Cover and handle of a plug that is pulled from a surge protector by hand. From the plug's underside and middle: an inner carrier, 36.6 x 14.5 mm (37.3 x 15.3 over its lowest 1.2) and 39.8 high, carries a pad to 41.2 and has barbs at x = ±16.9, 3.5 to 5.6 high, that reach 8.35 mm from the middle plane. A red flag comes to rest between x = -18.2 and -14, at 40.9 high, and must show from above. Poles are 17.8 mm apart. The base's bay for the plug is 40 mm long up to 23.6 high, and 45.2 mm above that. Above 32 mm the plug stands in a 47 mm cover slot. The base guides it in end slots 2.3 mm wide and 53.6 mm long, whose bottom is at 17.3; in one of them a bead at 19.5 high projects to x = -25.5 and should add some 25 N of hold. The year's need is 180,000.

Snaps and a sprung catch ask for a tough plastic, so the cap is PA6 V0. Two mould halves form the sides and grips, one slide the inside, and another the seats for pane and label.

The body is 39.6 x 17.5 mm, with walls 1 mm thick at the open end. Its sides must spread 0.6 mm over the carrier's barbs, so slits 12 mm high in the end walls free them. The ribbed grips are 45 mm apart over the ribs and pass the cover slot.

Guide tabs 1.8 mm thick reach 52.4 mm over their ends, with lead-ins below. They are 5.4 mm too long for the cover slot, so the strings must be isolated and the cover taken off before a plug is pulled. One tab is slit to leave an arm about 10 mm long and 1.6 mm wide at its thinnest. Its nose catches 0.7 mm under the bead, and its upper face slopes at 40°, so a firm pull releases it. The hold of 25 N is to be tested.

An opening of 2.2 x 12 mm under a clear pane shows the flag.

The part in FreeCAD (millimetres):

```python
"""Plug cap."""

import math

import FreeCAD as App
import Part
from FreeCAD import Vector

DRAFT = 0.5
PLAY = 0.1
CAP_X, CAP_Y, CAP_H, CAP_WALL, CROWN_R, ROOF_Z = 19.8, 8.75, 43.8, 1, 150, 41.3
GRIP_X, GRIP_Z, RIB_X, RIB_Z, RIB_PITCH, SLIT_W, SLIT_Z = 21.9, 27.3, 22.5, 35.3, 2.7, 1.1, (29, 40.6)
TAB_X = 26.2
TAB_T = 1.8
TAB_Z = (17.6, 30.1)
DETENT_X = -25.3
DETENT_T = 1.6
DETENT_Z = 19.5
DETENT_ROOT = 28.2
CAP_SNAP_X, CAP_SNAP_W, CAP_SNAP_Z = 16.9, 3.6, (3.4, 5.7)
RELIEF_W, RELIEF_H = 1.3, 12
PANE_X = -17.2
PANE_L = 4.2
PANE_W = 14.2
PANE_Z = 41.9
SIGHT_L = 2.2
SIGHT_W = 12
LABEL_X, LABEL_W, LABEL_T, LABEL_R = (-12.4, 18), 15.4, 0.15, 1.5

ORIGIN, X, Y, Z = Vector(0, 0, 0), Vector(1, 0, 0), Vector(0, 1, 0), Vector(0, 0, 1)


def mirrored(half):
    """A whole outline from the points of its right half."""
    return half + [(-u, v) for u, v in reversed(half)]


def slab(points, y):
    """An x-z outline, extruded by y to both sides."""
    outline = [Vector(u, -y, v) for u, v in points]
    return Part.Face(Part.makePolygon(outline + outline[:1])).extrude(Vector(0, 2 * y, 0))


def drafted_block(length, width, height, draft_x=DRAFT, draft_y=DRAFT):
    """A block centred on the x-y plane, its sides leaning in toward the top."""
    x, y = length / 2, width / 2
    dx = height * math.tan(math.radians(draft_x))
    dy = height * math.tan(math.radians(draft_y))
    block = Part.makeWedge(-x, 0, -y, dy - y, dx - x, x, height, y, y - dy, x - dx)
    return block.rotated(ORIGIN, X, 90)


def crown(x):
    """The height of the cap's arched top."""
    return CAP_H - CROWN_R + (CROWN_R**2 - x**2) ** 0.5


def body_outline(side, y):
    """The body's outline at y, its sides moved in by the draft."""
    inset = abs(y) * math.tan(math.radians(DRAFT))
    path = [Vector(u, 0, v) for u, v in [(-CAP_X, 0)] + side]
    normals = [(b - a).cross(Y).normalize() for a, b in zip(path, path[1:])]
    half = [p + (m + n) * (inset / (1 + m.dot(n))) for p, m, n in zip(path[1:], normals, normals[1:])]

    # Round between the last side and the crown
    radius = 2.5
    crown_centre = Vector(0, 0, CAP_H - CROWN_R)
    normal = normals[-1]
    along = (path[-1] - path[-2]).normalize()
    p = path[-2] + normal * radius - crown_centre
    t = -p.dot(along) + math.sqrt(p.dot(along) ** 2 - p.dot(p) + (CROWN_R - radius) ** 2)
    centre = crown_centre + p + along * t
    up = (centre - crown_centre).normalize()
    radius -= inset
    start = centre - normal * radius
    end = centre + up * radius
    corner = Part.Arc(start, centre + (up - normal).normalize() * radius, end).toShape()
    arch = Part.Arc(end, crown_centre + Z * (CROWN_R - inset), Vector(-end.x, 0, end.z)).toShape()

    half.append(start)
    points = mirrored([(p.x, p.z) for p in reversed(half)])
    sides = Part.makePolygon([Vector(u, 0, v) for u, v in points])
    wire = Part.Wire(sides.Edges + [corner.mirror(ORIGIN, X), arch, corner])
    return wire.translated(Vector(0, y, 0))


def make_label():
    label = Part.makeBox(LABEL_X[1] - LABEL_X[0], LABEL_W, 2 * CAP_H, Vector(LABEL_X[0], -LABEL_W / 2, 0))
    label = label.makeFillet(LABEL_R, [e for e in label.Edges if abs(e.Length - 2 * CAP_H) < 1e-3])
    return label.cut(Part.makeCylinder(CROWN_R - LABEL_T, 2 * CAP_Y, Vector(0, -CAP_Y, CAP_H - CROWN_R), Y))


def make_cap_room():
    x, y, radius = CAP_X - CAP_WALL, CAP_Y - CAP_WALL, 0.4
    top_radius = radius - ROOF_Z * math.tan(math.radians(DRAFT))
    corners = [Part.makeCone(radius, top_radius, ROOF_Z, Vector(x - radius, y - radius, 0), Z, 90)]
    corners += [c.mirror(ORIGIN, X) for c in corners]
    corners += [c.mirror(ORIGIN, Y) for c in corners]
    room = drafted_block(2 * x, 2 * (y - radius), ROOF_Z, draft_y=0)
    room = room.fuse(drafted_block(2 * (x - radius), 2 * y, ROOF_Z, draft_x=0))
    room = room.multiFuse(corners).removeSplitter()
    # Slits in the end walls let the side walls spring over the carrier's barbs
    relief = drafted_block(CAP_WALL + 1.4, RELIEF_W, RELIEF_H)
    reliefs = [
        relief.translated(Vector(i * (CAP_X - CAP_WALL / 2), j * (y - RELIEF_W / 2), 0))
        for i in (-1, 1)
        for j in (-1, 1)
    ]
    room = room.multiFuse(reliefs).removeSplitter()
    # Coring under the arch, which runs out gently over the flag's way
    coring = slab(mirrored([(14, ROOF_Z), (7, ROOF_Z + 0.8)]), SIGHT_W / 2 + 1)
    return room.fuse(coring).removeSplitter()


def make_guide_tabs():
    # One tab ends in a sprung detent
    x, low, high = DETENT_X, TAB_Z[0], TAB_Z[1]
    tabs = slab(
        [
            (x + 0.1, low),
            (TAB_X, low),
            (TAB_X, high),
            (-TAB_X, high),
            (-TAB_X, DETENT_Z + 5),
            (x, DETENT_Z + 3),
            (x, DETENT_Z + 0.75),
            (-TAB_X, DETENT_Z),
            (-TAB_X, DETENT_Z - 0.3),
        ],
        TAB_T / 2,
    )
    corners = [
        e
        for e in tabs.Edges
        if abs(abs(e.CenterOfMass.x) - TAB_X) < 1e-3 and min(abs(e.CenterOfMass.z - z) for z in TAB_Z) < 1e-3
    ]
    tabs = tabs.makeFillet(1, corners)
    slot_x, slot_r = x + DETENT_T + 0.6, 0.6
    left, right, top = slot_x - slot_r, slot_x + slot_r, DETENT_ROOT - slot_r
    slot = Part.makePolygon(
        [Vector(u, -TAB_T, v) for u, v in ((left, top), (left, low - 1), (right, low - 1), (right, top))]
    )
    slot_end = Part.Arc(Vector(right, -TAB_T, top), Vector(slot_x, -TAB_T, DETENT_ROOT), Vector(left, -TAB_T, top))
    slot = Part.Face(Part.Wire(slot.Edges + [slot_end.toShape()]))
    tabs = tabs.cut(slot.extrude(Vector(0, 2 * TAB_T, 0)))
    # Lead-ins
    points = mirrored([(TAB_T / 2 - 0.5, low), (TAB_T / 2 + 0.5, low + 2), (TAB_T, high + 1)])
    section = [Vector(-TAB_X - 1, u, v) for u, v in points]
    section = Part.Face(Part.makePolygon(section + section[:1]))
    return tabs.common(section.extrude(Vector(2 * (TAB_X + 1), 0, 0)))


ribs = [point for i in range(3) for z in [RIB_Z + i * RIB_PITCH] for point in ((GRIP_X, z - 0.4), (RIB_X, z), (GRIP_X, z + 1.4))]
side = [(CAP_X, 0), (CAP_X, GRIP_Z), (GRIP_X, GRIP_Z), (GRIP_X, 29.8), (RIB_X, 30.6), (RIB_X, 32.4), (GRIP_X, 33.8), *ribs[:-1], (GRIP_X - 0.6, crown(GRIP_X - 0.6))]

# Body with its ribbed grips, which stand off it by a slit
cap = Part.makeLoft([body_outline(side, y) for y in (-CAP_Y, 0, CAP_Y)], True, True)
slit = drafted_block(SLIT_W + 0.1, SLIT_Z[1] - SLIT_Z[0], CAP_Y).rotated(ORIGIN, X, -90)
slit_x = CAP_X + (SLIT_W - 0.1) / 2
for x in (-slit_x, slit_x):
    near = slit.translated(Vector(x, -CAP_Y, sum(SLIT_Z) / 2))
    cap = cap.cut(near)
    cap = cap.cut(near.rotated(ORIGIN, Z, 180))
cap = cap.fuse(make_guide_tabs())
cap = cap.cut(make_cap_room())
for x in (-CAP_SNAP_X, CAP_SNAP_X):
    corner = Vector(x - CAP_SNAP_W / 2, -CAP_Y, CAP_SNAP_Z[0])
    cap = cap.cut(Part.makeBox(CAP_SNAP_W, 2 * CAP_Y, CAP_SNAP_Z[1] - CAP_SNAP_Z[0], corner))
# Seats of the window and the label
pane_l, pane_w = PANE_L + 2 * PLAY, PANE_W + 2 * PLAY
cap = cap.cut(Part.makeBox(pane_l, pane_w, 3, Vector(PANE_X - pane_l / 2, -pane_w / 2, PANE_Z)))
cap = cap.cut(Part.makeBox(SIGHT_L, SIGHT_W, 3, Vector(PANE_X - SIGHT_L / 2, -SIGHT_W / 2, PANE_Z - 1.5)))
cap = cap.cut(make_label())

result = cap
Part.show(result)
```
